The pawl that keeps a wound mainspring from running back. Datum: winding arbor's axis, seen from the front.

- Ratchet: 18 teeth, 22 mm across, 2.5 mm thick, steep faces to the right of each gap. The gaps' roots have a 0.8 mm radius. At rest that radius is centred 0.7 mm left of the axis and 10.2 above. The next tooth's crest is 3.2 left and 10.5 above.
- Pivot: shouldered stud, 5.92 mm in diameter, 2.8 mm long under its head, 16 mm left and 21 above.
- A spring blade presses down on the pawl's back with 1 to 5 N, 3.8 mm left and 20.1 above.
- Load: the arbor pulls anticlockwise with 1.5 N m.
- The pawl clicks over every tooth at each winding; 100 a year.

The load comes first. The line from gap to stud passes 7.9 mm from the arbor's axis, so the pawl is squeezed by 1,500/7.9 = 190 N. The steep tooth face also pushes the nose deeper into its gap, so a harder pull holds it more firmly.

A straight arm of the same taper would touch the next tooth's crest. The arm therefore first runs out to a rounded pad of 2.4 mm radius, where the spring blade presses, and then turns down to the nose. The bend sets the arm up to 3.9 mm off the line of force. The highest stress is about 110 MPa, low for hardened steel.

The pawl is laser-cut from C45, 2.5 mm thick like the ratchet, and hardened against wear. The 6 mm bore is ground after that, so it runs true on the stud. The nose has a radius of 0.79 mm, and it seats in the 0.8 mm root.

CAD program (CadQuery, mm):

```python
"""Click, the pawl. Its origin is the stud's axis at the pawl's rear face; x runs right, y up and z to the front.

BARREL_AT, the winding arbor's axis, and CLICK_AT, the stud's, are places in the movement.
"""

import math
import cadquery as cq

BARREL_AT = (42, 88)


def polar(r, angle, about=(0, 0)):
    return about[0] + r * math.cos(math.radians(angle)), about[1] + r * math.sin(math.radians(angle))


def bearing(a, b):
    """The direction from point a to point b, in degrees."""
    return math.degrees(math.atan2(b[1] - a[1], b[0] - a[0]))


RATCHET_TEETH = 18
RATCHET_R = 11
RATCHET_ROOT = 9
RATCHET_T = 2.5
CLICK_AT = (26, 109)
CLICK_R = 5
CLICK_BORE = 6
NOSE = 0.8
TOUCH = 0.01


def limb(*nodes, thickness, about=(0, 0)):
    """A lever: circles (x, y, radius), each joined to the next by its tangents."""
    nodes = [((x - about[0], y - about[1]), r) for x, y, r in nodes]
    lever = cq.Workplane("XY")
    for (a, ra), (b, rb) in zip(nodes, nodes[1:]):
        way, spread = bearing(a, b), math.degrees(math.acos((ra - rb) / math.dist(a, b)))
        link = (
            cq.Workplane("XY")
            .moveTo(*polar(ra, way + spread, a))
            .threePointArc(polar(ra, way + 180, a), polar(ra, way - spread, a))
            .lineTo(*polar(rb, way - spread, b))
            .threePointArc(polar(rb, way, b), polar(rb, way + spread, b))
            .close()
            .extrude(thickness)
        )
        lever = lever.union(link)
    return lever


def click_nose():
    """The centre of the rounded root of the ratchet's gap that stands straight up from the arbor."""
    step = 360 / RATCHET_TEETH
    root = polar(RATCHET_ROOT, 90, BARREL_AT)
    right = bearing(root, polar(RATCHET_R, 90 - 1, BARREL_AT))
    left = bearing(root, polar(RATCHET_R, 90 + step - 3, BARREL_AT))
    half = (left - right) / 2
    return polar(NOSE / math.sin(math.radians(half)), right + half, root)


CLICK_PAD = (37, 106)

click = limb(
    (*CLICK_AT, CLICK_R),
    (*CLICK_PAD, 2.4),
    (*click_nose(), NOSE - TOUCH),
    thickness=RATCHET_T,
    about=CLICK_AT,
).cut(cq.Workplane("XY").circle(CLICK_BORE / 2).extrude(RATCHET_T))

result = click
```
